A satellite receiver, 54 × 54 × 14 mm, lies in the back of a foam aircraft in a room 69 × 63 mm with 8 mm corners, its top 4 mm below the room's rim, and needs a lid that radio signals pass and that opens without tools. Taking the room's centre at rim height as datum, the lid's opening runs from 42 mm ahead to 48 mm behind, narrows from 82 to 70 mm with 16 mm corners, and the aircraft's back lies about 23 mm above the rim; a notch in the right side, 18 mm ahead, lets a finger under the edge. Airflow may lift the lid with about 2 N, rain falls on it, and 400 are needed a year. The room drains through the slot in its front wall for the receiver's lead.

Foam passes the signals and continues the aircraft's skin, so the hatch is one foam moulding with no latch. It follows the opening with a 0.4 mm gap and rests on the room's rim. Nothing seals the gap; rain that gets past the spigot leaves by the lead's slot.

A spigot 68.8 × 62.8 mm reaches 3.5 mm into the room. That ends 0.5 mm above the receiver. Its 3° draft helps it enter and leave the mould. Four rounded ribs, two at each end, stand 0.6 mm beyond the room's end walls and squeeze into the foam. They give the push fit; whether it keeps its grip after many openings is to be tested.

The inside is hollowed 59 × 43 mm at the mouth with 10° of taper, to save foam. About 5 mm of roof remains at the thinnest place. The edge stays plain, since the finger notch is in the fuselage.

CAD program (FreeCAD, mm):

```python
"""Receiver hatch, drawn in its place on the aircraft: X aft from the spinner's tip, Y to the right, Z up.

The room's centre at rim height lies at (1010, 0, 123).
"""

import math
import FreeCAD as App
import Part
from FreeCAD import Vector

LENGTH = 1450
SEAM = 0.4
BOND = 0.1
BODY = [(62, 36, 31, 103, 67, 2, 2), (100, 58, 19, 126, 68, 2.2, 2.3), (135, 72, 11, 140, 69, 2.4, 2.7),
        (170, 82, 8, 150, 69, 2.5, 3.1), (230, 91, 6, 164, 70, 2.5, 3.6), (300, 96, 5, 174, 71, 2.6, 4.2),
        (380, 98, 5, 179, 72, 2.7, 4.5), (470, 98, 5, 180, 72, 2.8, 4.5), (600, 97, 5, 176, 72, 3, 4.5),
        (700, 94, 6, 170, 73, 3, 4.2), (790, 85, 8, 163, 75, 2.9, 3.8), (885, 73, 13, 156, 77, 2.7, 3.4),
        (985, 62, 21, 148, 80, 2.6, 3.1), (1112, 49, 31, 139, 84, 2.6, 2.9), (1230, 39, 40, 131, 84, 2.5, 2.7),
        (1330, 32, 47, 123, 83, 2.4, 2.5), (1400, 26, 53, 115, 82, 2.2, 2.2), (1432, 20, 60, 105, 81, 2, 2),
        (1445, 13, 68, 95, 81, 2, 2), (LENGTH, 5, 76, 86, 81, 2, 2)]
NOSE_JOINT = 118
TAIL_JOINT = 1112
BODY_FRAME_DEPTH = 9
BODY_END = TAIL_JOINT - BODY_FRAME_DEPTH
HATCH_WALL = 5
HATCH_END = 10
HATCH_SPIGOT, HATCH_GRIP, GRIP_RIB_D, GRIP_RIB_Y = 3.5, 0.6, 8, 15  # of the receiver hatch
GPS_HATCH, GPS_SILL, GPS_ROOF, GPS_X, GPS_ROOM = [(968, 41), (1058, 35)], 123, 138, 1010, (69, 63, 18)


def rounded_rect(width, height, radius, z):
    """A wire around (GPS_X, 0) at height z."""
    x, y = width / 2 - radius, height / 2 - radius
    arcs = [Part.makeCircle(radius, Vector(GPS_X + cx, cy, z), Vector(0, 0, 1), turn, turn + 90)
            for cx, cy, turn in [(x, y, 0), (-x, y, 90), (-x, -y, 180), (x, -y, 270)]]
    edges = []
    for arc, following in zip(arcs, arcs[1:] + arcs[:1]):
        start = arc.valueAt(arc.LastParameter)
        end = following.valueAt(following.FirstParameter)
        edges += [arc, Part.makeLine(start, end)]
    return Part.Wire(edges)


def tapered_pad(width, height, radius, start, end, taper):
    """A rounded rectangle that narrows from start to end."""
    inset = abs(end - start) * math.tan(math.radians(taper))
    return Part.makeLoft([rounded_rect(width, height, radius, start),
                          rounded_rect(width - 2 * inset, height - 2 * inset, radius - inset, end)], True, True)


def between(rows, station):
    """The sizes at a station, on curves through the rows that never overshoot."""
    k = min(max(sum(row[0] <= station for row in rows) - 1, 0), len(rows) - 2)
    rates = [[(v - u) / (b[0] - a[0]) for u, v in zip(a, b)] for a, b in zip(rows, rows[1:])]
    slopes = [rates[0], *([2 * p * q / (p + q) if p * q > 0 else 0 for p, q in zip(a, b)] for a, b in zip(rates, rates[1:])), rates[-1]]
    step = rows[k + 1][0] - rows[k][0]
    t = (station - rows[k][0]) / step
    return [(1 + 2 * t) * (1 - t) ** 2 * a + t * (1 - t) ** 2 * step * p + t * t * (3 - 2 * t) * b + t * t * (t - 1) * step * q
            for a, b, p, q in zip(rows[k], rows[k + 1], slopes[k], slopes[k + 1])]


def spline(points, first, last):
    """A cubic spline through points at the parameters 0, 1, 2..., with the given end derivatives."""
    end = len(points) - 1
    shares, tangents = [0], [first]
    for k in range(1, end):
        share = 1 / (4 - shares[-1])
        tangents.append(((points[k + 1] - points[k - 1]) * 3 - tangents[-1]) * share)
        shares.append(share)
    tangents.append(last)
    for k in range(end - 1, 0, -1):
        tangents[k] = tangents[k] - tangents[k + 1] * shares[k]
    after = [p + t * (1 / 3) for p, t in zip(points, tangents)]
    before = [p - t * (1 / 3) for p, t in zip(points, tangents)]
    poles = [points[0], after[0], *(after[k] * 2 - before[k + 1] for k in range(1, end)), before[end], points[end]]
    curve = Part.BSplineCurve()
    curve.buildFromPolesMultsKnots(poles, [4] + [1] * (end - 1) + [4], [float(k) for k in range(end + 1)], False, 3)
    return curve.toShape()


def arch(station, middle, half, base, crown, fullness):
    """Half a superellipse across X."""
    points = []
    for k in range(13):
        c, s = math.cos(k * math.pi / 12), math.sin(k * math.pi / 12)
        reach = (abs(c) ** fullness + abs(s) ** fullness) ** (-1 / fullness)
        points.append(Vector(station, middle + half * reach * c, base + (crown - base) * reach * s))
    rise = Vector(0, 0, (crown - base) * math.pi / 12)
    return spline(points, rise, rise * -1)


def body_section(station):
    _, half, belly, back, widest, above, below = between(BODY, station)
    return Part.Wire([arch(station, 0, half, widest, back, above), arch(station, 0, half, widest, belly, below)])


def body(start, end):
    count = max(round((end - start) / 40), 4)
    sections = [body_section(start + (end - start) * k / count) for k in range(count + 1)]
    return Part.makeLoft(sections, True, False, False, 8)


def hatch_room(gap=0):
    """What the hatch takes out of the body."""
    (x0, y0), (x1, y1) = GPS_HATCH
    x0, y0, x1, y1 = x0 + gap, y0 - gap, x1 - gap, y1 - gap
    corners = [(x0, -y0), (x1, -y1), (x1, y1), (x0, y0), (x0, -y0)]
    outline = Part.makePolygon([Vector(x, y, GPS_SILL) for x, y in corners])
    room = Part.Face(outline).extrude(Vector(0, 0, 200 - GPS_SILL))
    return room.makeFillet(16, [e for e in room.Edges if e.BoundBox.ZLength > 1])


def dowel(d, length):
    pin = Part.makeCylinder(d / 2, length)
    return pin.makeChamfer(d / 10, [e for e in pin.Edges if isinstance(e.Curve, Part.Circle)])


def make_receiver_hatch():
    hatch = body(NOSE_JOINT, BODY_END).common(hatch_room(SEAM))
    foot = GPS_SILL - HATCH_SPIGOT
    spigot = tapered_pad(GPS_ROOM[0] - 2 * BOND, GPS_ROOM[1] - 2 * BOND, 8, GPS_SILL, foot, 3)
    # four crush ribs make the spigot a push fit in the foam
    rib_x = (GPS_ROOM[0] + 2 * HATCH_GRIP - GRIP_RIB_D) / 2
    rib = dowel(GRIP_RIB_D, 2 * HATCH_SPIGOT)
    ribs = [rib.translated(Vector(GPS_X - rib_x, y, foot)) for y in (-GRIP_RIB_Y, GRIP_RIB_Y)]
    ribs += [r.rotated(Vector(GPS_X, 0, 0), Vector(0, 0, 1), 180) for r in ribs]
    hatch = hatch.fuse(spigot).removeSplitter()
    hatch = hatch.multiFuse(ribs).removeSplitter()
    pocket = tapered_pad(GPS_ROOM[0] - 2 * HATCH_WALL, GPS_ROOM[1] - 2 * HATCH_END, 5, foot, GPS_ROOF, 10)
    return hatch.cut(pocket).removeSplitter()


result = make_receiver_hatch()
Part.show(result)
```
